A large gear hobbing machine turns its feed and index drives round corners in several places. One gear design should serve all of them, always running with a partner at 1:1.

- Shafts cross at 90°. Each is 40 mm, ground to a slip fit, with a parallel key 12 mm wide and 32 mm long; circlips of 49 mm outside diameter hold the gear endwise.
- Measured from the point where the axes cross, the gear may occupy 40 to 90 mm along its shaft, and 140 mm across. The nearest wall behind it stands at 92 mm, with the circlip in between. From 75 mm on only 96 mm across is free, because the rounded floor of one housing and the front wall of the hand-cranked pair's support close in there.
- Torque up to 50 N m in either direction, speed up to 960 rpm.
- Most run in oil spray or an oil bath; one pair is cranked by hand and only greased.
- Ten per machine, 200 a year.

A 1:1 right-angle drive calls for a mitre gear, so both partners can be the same piece. I use 24 straight teeth of module 5, 120 mm pitch diameter and 25 mm face.

The bore decides the size more than the load does. At the mean radius of 51 mm, 50 N m is about 1 kN, which bends a tooth with roughly 25 MPa. But the keyway reaches 23.3 mm from the axis, and the teeth's small ends must leave sound metal round it. The 70 mm hub leaves 11.7 mm over the keyway and gives the circlip a full face.

The hub runs from 45 to 90 mm from the crossing point. That gives a 45 mm bore, long enough for the 32 mm key. The small ends of the teeth stand out in front of it, to 39.8 mm. As drawn they pass the 40 mm limit by 0.2 mm, so the blank must be faced off at 40 mm before the teeth are cut.

The steel is 16MnCr5, turned, broached and case-hardened, because the teeth slide as well as roll and one pair sees little oil. The teeth are cut on a five-axis mill, which needs no bevel-gear machine. The bore is ground after hardening.

The model, in CadQuery:

```python
"""Feed bevel."""

from math import acos, cos, degrees, pi, radians, sin, sqrt, tan
import cadquery as cq

SIDES = (-1, 1)


def polar(radius, angle):
    return radius * cos(radians(angle)), radius * sin(radians(angle))


MODULE, FACE, FRONT, BACK, HUB, BORE = 5, 25, 45, 90, 70, 40
KEY_WIDTH, KEY_DEPTH = 12, 3.3  # DIN 6885
CORNER_R = 0.5  # in the keyway
PRESSURE, BACKLASH = radians(20), 0.05  # each tooth is thinned by this share of a module
BEVEL_TEETH = 24
LEAD = 1
HUB_R = 2


def half_tooth(module, teeth, radius, shift=0, thinning=BACKLASH):
    """Half the angle that a 20 degree involute tooth takes at a radius."""
    def involute(angle):
        return tan(angle) - angle
    pitch = module * teeth / 2
    thick = module * (pi / 2 + 2 * shift * tan(PRESSURE) - thinning)
    return degrees(thick / 2 / pitch + involute(PRESSURE) - involute(acos(min(1, pitch * cos(PRESSURE) / radius))))


# A straight mitre gear with its apex at the origin, and a hub up to z = BACK
pitch, lean = MODULE * BEVEL_TEETH / 2, sqrt(0.5)
cone = pitch / lean
toe = 1 - FACE * lean / pitch
tip, root = [(pitch + h * lean, pitch - h * lean) for h in (MODULE, -2 * MODULE)]

# The blank, with a lead-in at either end of the bore
blank = (
    cq.Workplane("XZ")
    .moveTo(BORE / 2 + LEAD, FRONT)
    .lineTo(2 * pitch * toe - FRONT, FRONT)
    .lineTo(tip[0] * toe, tip[1] * toe)
    .lineTo(*tip)
    .lineTo(*root)
    .lineTo(HUB / 2 + HUB_R, root[1])
    .tangentArcPoint((HUB / 2, root[1] + HUB_R), relative=False)
    .lineTo(HUB / 2, BACK)
    .lineTo(BORE / 2 + LEAD, BACK)
    .lineTo(BORE / 2, BACK - LEAD)
    .lineTo(BORE / 2, FRONT + LEAD)
    .close()
    .revolve(360, (0, 0, 0), (0, 1, 0))
)

# Tooth gaps, lofted towards the apex
virtual = BEVEL_TEETH / lean
flank = [polar(r, 180 / virtual - half_tooth(MODULE, virtual, r, -0.03)) for r in (cone - MODULE, cone, cone + 1.2 * MODULE)]
floor = -1.4 * MODULE  # of the fully rounded root
sections = []
for size in (toe - 0.05, 1.05):
    left, right = [[((u - cone) * size, s * v * size) for u, v in flank] for s in SIDES]
    plane = cq.Plane(origin=(pitch * size, 0, pitch * size), xDir=(1, 0, -1), normal=(1, 0, 1))
    sections.append(
        cq.Workplane(plane)
        .moveTo(*left[0])
        .threePointArc(left[1], left[2])
        .lineTo(*right[2])
        .threePointArc(right[1], right[0])
        .threePointArc((floor * size, 0), left[0])
        .close()
        .val()
    )
gap = cq.Solid.makeLoft(sections, True)
gaps = cq.Compound.makeCompound(
    [gap.rotate(cq.Vector(0, 0, 0), cq.Vector(0, 0, 1), 360 * (k + 0.5) / BEVEL_TEETH) for k in range(BEVEL_TEETH)]
)

keyway = (
    cq.Workplane("XY", origin=(0, 0, FRONT))
    .box(BORE / 2 + KEY_DEPTH, KEY_WIDTH, BACK - FRONT, centered=(False, True, False))
    .edges("|Z")
    .fillet(CORNER_R)
)

result = blank.cut(gaps).cut(keyway)
```
